This part closes a robot's right wheel well from above, holds the swinging wheel arm down and anchors its spring. In mm: x right of centre, y ahead of the axle, z above the floor.

- Well: x 107.2 to 144.8, y −31.5 to 68, top at z 33. Towers for 2.9 screws: (103.4, 71), (118, −35.6), (149, −16).
- Arm pivot: y 49.8, z 33; a 28.6 sleeve in the inner wall, an 8 stub in the outer. The chassis has the lower half-bearings.
- Tyre, raised: 56 × 15, centre x 118, z 28. The arm's tail, radius 18.7 about the axle, spans x 126.5 to 140.5. Stop it there with 18 N, and after 30 degrees of drop.
- Horn: 21.3 long, 6 wide, upright at x 138.5 to 140.5, with a 3.5 peg inward to x 127.5. The spring, 6.5 across, pulls this rearward with 21 N at x 134.8, z 54.3.
- Lift switch: 12.8 × 6.5, 5.8 high, 2 mm holes at (122.8 ± 3.25, 32.3).
- A container slides vertically at x 106.8, behind y 2.
- Deck: z 58.5.

100,000 yearly.

The spring pulls on this housing for the robot's whole life, so it is moulded in PBT with 30 percent glass, which creeps little.

It parts from the chassis at the pivot's height. The arm is laid in from above, and the core forms both upper half-bearings without a slide. Three screws hold the housing down.

The roof is a terrace at 50.5 mm. An arch over the tyre rises to 58.4 mm, with 1 mm of air round the tread. That leaves room on the terrace for spring and switch. The spring hooks on a 4.1 mm peg: 21 N × 3.8 mm gives 12 MPa at its foot. Two smaller pegs take the switch.

The horn moves in a slot whose rear end stops it after 30 degrees, and a second slot clears its peg. A rib under the roof stops the raised arm. The spring has a slot too, as its front end sinks with the horn. This slot starts at y −18, where the spring at full drop clears the terrace by 0.2 mm; with a start at y 8 the spring would dip 0.9 mm into the terrace and rub. The rib reaches halfway across the slot, and the spring passes 0.7 mm above it. There the rib's end stands free for 3.9 mm: the arm's 18 N, spread over the 6 mm that it touches, bend it with 14 MPa. On the inner side a wall rises to 58.3 mm and guides the container: its foot stands 0.4 mm clear of x 106.8 and its top, for draft, 0.8 mm.

The model, in build123d:

```python
"""Right wheel housing."""

from functools import cache
from math import acos, asin, atan2, cos, degrees, hypot, radians, sin, sqrt, tan
from build123d import *

def polar(radius, angle, about=(0, 0)):
    return about[0] + radius * cos(radians(angle)), about[1] + radius * sin(radians(angle))


DRAFT = 1
BORE_DRAFT = 0.6
DECK_T = 3
THIN = 2
COVE, SMALL_COVE = 1, 0.6  # radii of inside corners, the second where a neighbour lies close
LARGE_CLEAR = 3.2
HEIGHT = 83
DECK_TOP = 61.5
DECK_Z = DECK_TOP - DECK_T
BIN_FRONT = 2
BIN_WELL_TOP = DECK_Z - 0.2
CASE_H = 12
CASE_WALL = 1.8
PINION_TEETH = 12
FINE, COARSE, STOUT = 0.5, 0.6, 0.7  # modules
WHEEL_R = 28
WHEEL_W = 15
TRACK = 236
WHEEL_STAGES = [(FINE, PINION_TEETH, 44), (COARSE, 12, 44), (STOUT, 11, 44)]
ARM_X, PIVOT_Z, ARM_DROP = TRACK / 2 + WHEEL_W / 2 + 1, 33, 30
ARM_TAIL_R = 18.7
SLEEVE_R = 14.3
STUB_D = 8
HORN_L, HORN_R, HORN_PEG_D, HORN_PEG_X = 21.3, 3, 3.5, 127.5
WELL_X0, WELL_X1, WELL_Y0, WELL_Y1, WELL_CORNER, TERRACE_Z = 107.2, 144.8, -31.5, 68, 5, 50.5
WELL_SCREWS = [(103.4, 71), (118, -35.6), (149, -16)]
SPRING_X = 134.8
ANCHOR_Y = -25
ANCHOR_D = 4
LIFT_SWITCH = (122.8, 32.3)
LIFT_PITCH = 6.5


def rect(x0, x1, y0, y1, corner=0):
    with BuildSketch() as outline:
        with Locations(((x0 + x1) / 2, (y0 + y1) / 2)):
            if corner:
                RectangleRounded(abs(x1 - x0), abs(y1 - y0), corner)
            else:
                Rectangle(abs(x1 - x0), abs(y1 - y0))
    return outline.sketch


def poly(points, corner=0):
    turn = sum(a[0] * b[1] - a[1] * b[0] for a, b in zip(points, [*points[1:], points[0]]))
    with BuildSketch() as outline:
        Polygon(*(points if turn > 0 else points[::-1]), align=None)
        if corner:
            fillet(outline.vertices(), corner)
    return outline.sketch


def links(*circles):
    """Circles (x, y, radius), each joined to the next by their tangents."""
    with BuildSketch() as outline:
        for x, y, radius in circles:
            with Locations((x, y)):
                Circle(radius)
        for a, b in zip(circles, circles[1:]):
            way, lean = degrees(atan2(b[1] - a[1], b[0] - a[0])), degrees(acos((a[2] - b[2]) / hypot(b[0] - a[0], b[1] - a[1])))
            add(poly([polar(a[2], way - lean, a), polar(b[2], way - lean, b), polar(b[2], way + lean, b), polar(a[2], way + lean, a)]))
    return outline.sketch


def prism(sketch, z0, z1, draft=DRAFT, plane=Plane.XY):
    """The sketch at z0, extruded to z1; it narrows on the way by the draft, or widens if that is negative."""
    solids = []
    for face in sketch.faces():
        solid = Solid.extrude(Pos(0, 0, z0) * face, (0, 0, z1 - z0))
        if draft:
            sides = [f for f in solid.faces() if abs(f.normal_at().Z) < 0.5]
            solid = solid.draft(sides, Plane((0, 0, z0), z_dir=(0, 0, z1 - z0)), draft)
        solids.append(plane.location * solid)
    return solids


def block(x0, x1, y0, y1, z0, z1, draft=0, corner=0, plane=Plane.XY):
    return prism(rect(x0, x1, y0, y1, corner), z0, z1, draft, plane)


def posts(places, d, z0, z1, draft=0, plane=Plane.XY):
    """Round posts or bores, d across at z0, that narrow toward z1 by the draft."""
    height, solids = abs(z1 - z0), []
    for x, y in places:
        foot = Plane((x, y, z0), z_dir=(0, 0, z1 - z0))
        solid = Solid.make_cone(d / 2, d / 2 - height * tan(radians(draft)), height, foot) if draft else Solid.make_cylinder(d / 2, height, foot)
        solids.append(plane.location * solid)
    return solids


def edges_at(shape, z):
    return ShapeList(e for e in shape.edges() if all(abs(e.position_at(t).Z - z) < 1e-4 for t in (0, 0.5, 1)))


def rounded(feature, z, radius=COVE):
    """A hollow with its edges at z rounded, which leaves a cove in the piece."""
    return [solid.fillet(radius, edges_at(solid, z)) for solid in feature]


def blended(feature, radius=COVE):
    """A form that stands on its lowest face, with all its other edges rounded."""
    return [solid.fillet(radius, solid.edges() - edges_at(solid, solid.bounding_box().min.Z)) for solid in feature]


def fuse(*features):
    add([solid for feature in features for solid in feature])


def cut(*features):
    add([solid for feature in features for solid in feature], mode=Mode.SUBTRACT)


ALONG_X = Plane.YZ  # sketches in (y, z), heights along +x


def shafts(stages):
    """Where each shaft of a gear train stands, from the motor's on."""
    places = [0]
    for module, driver, driven in stages:
        places.append(places[-1] + module * (driver + driven) / 2)
    return places


WHEEL_SHAFTS = shafts(WHEEL_STAGES)
ARM_L = WHEEL_SHAFTS[-1]
ARM_SLOPE = degrees(asin((PIVOT_Z - WHEEL_R) / ARM_L))
PIVOT_Y = ARM_L * cos(radians(ARM_SLOPE))


def well_saddles():
    return posts([(PIVOT_Y, PIVOT_Z)], 2 * SLEEVE_R, WELL_X0 - 3, WELL_X0 + 3, plane=ALONG_X) + posts([(PIVOT_Y, PIVOT_Z)], STUB_D + 0.2, WELL_X1 - 3, WELL_X1 + 3, plane=ALONG_X)


def well_outline(inset):
    return rect(WELL_X0 + inset, WELL_X1 - inset, WELL_Y0 + inset, WELL_Y1 - inset, WELL_CORNER - inset)


HUMP = 2.4  # the arch over the tyre stands so far out from it
LIFT_PEGS = [(LIFT_SWITCH[0] + side * LIFT_PITCH / 2, LIFT_SWITCH[1]) for side in (1, -1)]


@cache
def make_right_wheel_housing():
    roof = TERRACE_Z - CASE_WALL
    horn_y, horn_z = PIVOT_Y - HORN_L * sin(radians(ARM_DROP)), PIVOT_Z + HORN_L * cos(radians(ARM_DROP))
    horn_stop = horn_y - sqrt(HORN_R ** 2 - (horn_z - TERRACE_Z) ** 2)
    hump = lambda grow, inset: (posts([(0, WHEEL_R)], 2 * (WHEEL_R + grow), WELL_X0 - 1, ARM_X + 4, plane=ALONG_X)[0]
                                & block(WELL_X0 + inset, ARM_X + 3.4 - inset, -25, 25, PIVOT_Z, HEIGHT, DRAFT)[0]).solids()
    with BuildPart() as housing:
        fuse(prism(well_outline(0), PIVOT_Z, TERRACE_Z), hump(HUMP, 0))
        fillet(edges_at(housing, TERRACE_Z).filter_by(Edge.is_interior), COVE)
        fuse(block(WELL_X0, WELL_X0 + 2.4, WELL_Y0, BIN_FRONT + 4, PIVOT_Z, BIN_WELL_TOP, DRAFT))  # side wall of the container's well
        for x, y in WELL_SCREWS:
            toward = min(max(x, WELL_X0 + 3), WELL_X1 - 3), min(max(y, WELL_Y0 + 3), WELL_Y1 - 3)
            fuse(prism(links((x, y, 3.4), (*toward, 3.4)), PIVOT_Z, PIVOT_Z + THIN, 0))
        cut(rounded(prism(well_outline(THIN), PIVOT_Z, roof), roof), blended(hump(1, THIN), SMALL_COVE), well_saddles(), posts(WELL_SCREWS, LARGE_CLEAR, PIVOT_Z, PIVOT_Z + THIN))
        # Slots of the horn, whose end is the lower stop, of its peg, and of the spring, which dips as the arm drops
        cut(block(SPRING_X - 4, ARM_X + CASE_H + THIN + 0.6, horn_stop, PIVOT_Y + HORN_R + 1, roof - 1, TERRACE_Z),
            block(HORN_PEG_X - 0.5, SPRING_X, horn_y - HORN_PEG_D / 2 - 0.3, PIVOT_Y + HORN_R + 1, roof - 1, TERRACE_Z),
            block(SPRING_X - 4, SPRING_X + 3.6, -18, horn_stop + 1, roof - 1, TERRACE_Z))
        # Upper stop, spring anchor, pegs of the lift switch
        fuse(block(ARM_X + 8, WELL_X1 - 1.5, -0.8, 0.8, WHEEL_R + ARM_TAIL_R, roof + 0.5),
             posts([(SPRING_X, ANCHOR_Y)], ANCHOR_D + 0.1, TERRACE_Z, DECK_Z - 0.3, BORE_DRAFT), posts(LIFT_PEGS, 2.05, TERRACE_Z, TERRACE_Z + 5.5, BORE_DRAFT))
    return housing.part


result = make_right_wheel_housing()
```
